Offcuts fall on the rails of our router and can jam under the gantry. Something on the front of each upright has to push them along before the rail block meets them.

Datums are the upright's inner face and the rail's centre line. The rail is 23 mm wide and lies 18 to 40 mm inward of that face. Rubber buffers 35 mm across sit on the rail's centre line at its ends, and the part must pass over them. The deck's edge is 42 mm inward. The upright has two M5 threads in its flat front, 32 mm above the rail's centre line, 18 and 40 mm outward of the inner face.

Allow 50 N from a stuck offcut at the inner edge. Left and right uprights mirror each other. 200 a year.

Only a plate across the rail's upper side is needed, so this is a flat laser-cut blank of 3 mm S235, powder-coated. It is 96 x 26 mm and reaches 34 mm inward of the upright, which covers most of the rail and stays 8 mm clear of the deck's edge.

Its lower edge runs 19 mm above the rail's centre line. That passes the buffers, whose tops are at 17.5 mm, and leaves 7.5 mm over the rail, so only thin scraps get under. A 50 N push at the tip bends the overhanging 34 mm to 50 x 34 / 39 = 44 MPa. The two 5.5 mm holes lie on the plate's middle line, so the same piece turned over fits the other side. The corners have 8 mm radii, which spare hands and sleeves.

CAD program (build123d, mm):

```python
"""Rail guard. Pushes offcuts away ahead of the front rail block.

x runs outward from the upright's inner face, y = 0 is 32 mm above the rail's centre line, and z = 0 lies on the upright's front.
"""

from build123d import *

CLEAR = {3: 3.4, 4: 4.5, 5: 5.5, 6: 6.6, 8: 9}
GUARD_PLATE_X = (-34, 62)
GUARD_PLATE_H = 26
GUARD_PLATE_T = 3
GUARD_PLATE_SCREW_X = (18, 40)
DOWN = (0, 0, -1)
UNDER = (Align.CENTER, Align.CENTER, Align.MAX)


def facing(normal, points):
    """A place at each point, with its z out of the face."""
    return [Location(Plane(point, z_dir=normal)) for point in points]


def holes(normal, points, d, depth):
    with Locations(*facing(normal, points)):
        Cylinder(d / 2, depth, align=UNDER, mode=Mode.SUBTRACT)


def both(width):
    return -width / 2, width / 2


def outline(points, radius=0, plane=Plane.XY):
    with BuildSketch(plane) as sketch:
        with BuildLine():
            Polyline(*points, close=True)
        make_face()
        if radius:
            fillet(sketch.vertices(), radius)
    return sketch.sketch


def rectangle(x, y):
    return [(x[0], y[0]), (x[1], y[0]), (x[1], y[1]), (x[0], y[1])]


with BuildPart() as guard:
    extrude(outline(rectangle(GUARD_PLATE_X, both(GUARD_PLATE_H)), 8), GUARD_PLATE_T)
    holes(DOWN, [(x, 0) for x in GUARD_PLATE_SCREW_X], CLEAR[5], GUARD_PLATE_T)

result = guard.part
```
